Close the top of a fibre-optic encoder on a needle positioner's joint, so that splashes and fingers stay off it and its lead is held. The lid must come off for service and go on only one way round.

The encoder stands in a round cup. Heights are from the cup's foot; angles are about its axis.
- Cup: Ø21, rim at 11.4. From 40° to 200° the rim is cut down to 9.2.
- Cup's ear: Ø5, at 125°, 11.4 mm from the axis, top at 9.2, with an M2 thread.
- Encoder: Ø15, top at 14.0. Nothing may press on it.
- Its outlet: Ø4.4, at 60°, centre at 11.2, reaching 13 mm from the axis. It is already in place when the lid goes on.

The only load is a light tug on the lead. It is used in an MRI scanner, so no metal. The year's need is 20.

A light cover with a stepped edge and a side notch suits resin printing, open side up, with no machining afterwards.

The crown is Ø18 and ends at 15.4. Its inside is Ø15.4 and reaches 14.3, so the roof is 1.1 mm thick and stays 0.3 mm above the encoder.

A skirt of 156° drops into the cup's 160° step. That leaves 2° at each end and allows one position only. The lid rests on the step at 9.2. Its crown stays 0.2 mm above the high rim, so the two faces do not fight over the height.

The outlet is already there, so its hole, Ø4.8, runs out downward as a slot of the same width. The lid slides over the outlet and closes round its upper half. A hole of Ø4.5 would clear the outlet by only 0.05 mm, and an inside of Ø15.15 would clear the encoder by 0.075 mm a side. A resin print can be 0.1 mm out, so the screw could then pull the lid down onto the outlet and press on the encoder. The hole and its slot are therefore 4.8 mm wide and the inside is Ø15.4, which leaves 0.2 mm all round. Between the slot and the skirt's near end stays a small tooth, 0.8 mm thick outside and thinning to an edge inside. It only fills the step there and carries nothing.

One M2 screw holds the lid, through a tab 2 mm thick over the cup's ear. The skirt's sloped shoulder is cut back to Ø4.2 above the tab for the screw's head.

CAD program (build123d, mm):

```python
"""Right encoder cap."""

import math
from functools import cache
from build123d import *

M2_CLEAR = 2.2
ENCODER_D = 15
ENCODER_L = 10.2
CUP_D = 21
CUP_H = 11.4
CUP_FLOOR = 3.8
CUP_STEP = 2.2
ENCODER_CAP_D, ENCODER_TOP = 18, 15.4
ENCODER_CAP_GAP = 0.2  # round the encoder and its outlet, since a resin print can be 0.1 out and nothing may press on them
OUTLET_AT, OUTLET_D, OUTLET_Z, OUTLET_R = -60, 4.4, 11.2, 13
EAR_AT, EAR_R, EAR_D = -125, 11.4, 5


def sin(degrees):
    return math.sin(math.radians(degrees))


def cos(degrees):
    return math.cos(math.radians(degrees))


def polar(r, degrees):
    return r * cos(degrees), r * sin(degrees)


def spot(place, x=0, y=0, z=0):
    return (place * Pos(x, y, z)).position


def way(place, x=0, y=0, z=1):
    return (spot(place, x, y, z) - place.position).normalized()


HERE = Location()
ALONG_X = Rot(0, 90, 0)


def pin(place, d, z0, z1, mode=Mode.ADD):
    """A cylinder along the z of a place."""
    with Locations(place * Pos(0, 0, (z0 + z1) / 2)):
        Cylinder(d / 2, abs(z1 - z0), mode=mode)


def bore(place, d, z0, z1, lead=0):
    """A hole along the z of a place, with a lead-in at z0."""
    pin(place, d, z0, z1, Mode.SUBTRACT)
    if lead:
        turned(place, [(0, z0), (d / 2 + lead, z0), (d / 2, z0 + math.copysign(lead, z1 - z0)), (0, z0 + math.copysign(lead, z1 - z0))], Mode.SUBTRACT)


def block(place, xs, ys, zs, mode=Mode.ADD, corner=0):
    with BuildSketch(mode=Mode.PRIVATE) as plan:
        with Locations((sum(xs) / 2, sum(ys) / 2)):
            sizes = abs(xs[1] - xs[0]), abs(ys[1] - ys[0])
            RectangleRounded(*sizes, corner) if corner else Rectangle(*sizes)
    extrude(place * Pos(0, 0, min(zs)) * plan.sketch, abs(zs[1] - zs[0]), mode=mode)


def outline(points):
    """A closed sketch through (u, v) corners; a third number rounds that corner."""
    with BuildSketch(mode=Mode.PRIVATE) as drawn:
        with BuildLine():
            Polyline(*[p[:2] for p in points], close=True)
        make_face()
        for p in points:
            if len(p) > 2:
                fillet(drawn.vertices().sort_by_distance((*p[:2], 0))[0], p[2])
    return drawn.sketch


def turned(place, points, mode=Mode.ADD, arc=360):
    """A profile of (radius, z) revolved about the z of a place, from its x."""
    revolve(place * (Plane.XZ * outline(points)), Axis(place.position, way(place)), arc, mode=mode)


EAR = Pos(*polar(EAR_R, EAR_AT))
OUTLET = Rot(0, 0, OUTLET_AT) * Pos(0, 0, OUTLET_Z) * ALONG_X


@cache
def make_left_encoder_cap():
    low = CUP_H - CUP_STEP
    with BuildPart() as cap:
        turned(HERE, [(0, CUP_H + 0.2), (ENCODER_CAP_D / 2, CUP_H + 0.2), (ENCODER_CAP_D / 2, ENCODER_TOP, 0.7), (0, ENCODER_TOP)])
        turned(Rot(0, 0, 162), [(0, low), (CUP_D / 2 - 0.2, low), (CUP_D / 2 - 0.2, CUP_H + 0.4), (ENCODER_CAP_D / 2 - 0.3, CUP_H + 1.6), (0, CUP_H + 1.6)], arc=156)
        pin(EAR, EAR_D, low, low + 2)
        bore(HERE, ENCODER_D + 2 * ENCODER_CAP_GAP, low, CUP_FLOOR + ENCODER_L + 0.3)
        bore(OUTLET, OUTLET_D + 2 * ENCODER_CAP_GAP, 0, OUTLET_R)
        block(Rot(0, 0, OUTLET_AT), (0, OUTLET_R), (-OUTLET_D / 2 - ENCODER_CAP_GAP, OUTLET_D / 2 + ENCODER_CAP_GAP), (low, OUTLET_Z), Mode.SUBTRACT)
        bore(EAR, M2_CLEAR, low, low + 2)
        bore(EAR, 4.2, low + 2, ENCODER_TOP)
    return cap.part


piece = make_left_encoder_cap()

with BuildPart() as part:
    add(mirror(piece, Plane.XZ, mode=Mode.PRIVATE))

result = part.part
```
